- A wheel axle runs in two 6205 ball bearings. This part sets the distance between their inner rings and passes on the clamping force of the axle's nut.
- Bearings: bore 25, width 15, centres 45 mm apart. Inner rings are 33.6 mm across at the face, with a 0.9 mm chamfer at the bore.
- Axle between them: 24.98 mm, with lands of 25.01 mm that run 2 mm past each bearing.
- Around it: a housing bore of 52 mm that stands still while the axle turns at 88 rpm.
- Clamping force: 20 kN.
- Greased and sealed space.
- Quantity: 800 a year.

Two 15 mm bearings at 45 mm centres leave 30 mm, so that is the sleeve's length. It is turned from S235 bar and blackened. Turning lets me face the ends square to the bore; a slanted end would tilt the inner rings under the nut.

The outside is 32 mm, inside the rings' 33.6, so it touches neither seals nor outer rings. The bore is 25.2 mm. It slides over the 25.01 mm lands, which then centre it.

The edges have 0.3 mm chamfers. Between the ring's own chamfer at 26.8 mm and the sleeve's at 31.4 mm, about 210 mm² bears. At 20 kN that is 95 MPa, so mild steel is enough and no hardening is needed.

The part in CadQuery (millimetres):

```python
"""Bearing spacer."""

import cadquery as cq

BEARING_W = 15
BEARING_SPAN = 45
SPACER_D, SPACER_BORE = 32, 25.2

BEARING_SPACER_L = BEARING_SPAN - BEARING_W
length = BEARING_SPACER_L

result = (
    cq.Workplane("XY")
    .circle(SPACER_D / 2)
    .circle(SPACER_BORE / 2)
    .extrude(length)
    .edges("%CIRCLE")
    .chamfer(0.3)
)
```
